- Job: a second barrier between mains wiring and the earthed steel cover behind it, in a rack power strip, in case a wire's insulation is damaged.
- It lies on the cover's inner rear wall, 441.6 x 41.2 between the flanges, with 1 mm fold radii all round.
- Measured from the middle of that wall, live wires and terminals lie within 205 to left and right and 15 up and down. The nearest are splices, 3.3 in front of the wall.
- 208 V between lines; dry room up to 40 °C, warmer inside. It must not feed a flame.
- No load. It must stay in place when the cover is taken off.
- 20,000 a year.

With 3.3 mm to the nearest splice, a thin film is enough: 0.5 mm flame-retardant polycarbonate leaves 2.8 mm free. An adhesive back holds it, so the cover needs no holes or clips.

At 426 x 38 mm it reaches at least 8 mm past the last live wire at each end and 4 mm past the splices above and below. It also stops 1.6 mm short of the long flanges, which keeps it off the 1 mm fold radii, where an edge would lift.

The outline is a plain rectangle cut on a steel-rule die. Its corners have a 3 mm radius, because a sharp corner of stuck film is the first to peel.

The model, in CadQuery:

```python
"""Liner."""

import cadquery as cq

LINER_L, LINER_H, LINER_T, LINER_R = 426, 38, 0.5, 3

result = (
    cq.Workplane("XY")
    .rect(LINER_L, LINER_H)
    .extrude(LINER_T)
    .edges("|Z")
    .fillet(LINER_R)
)
```
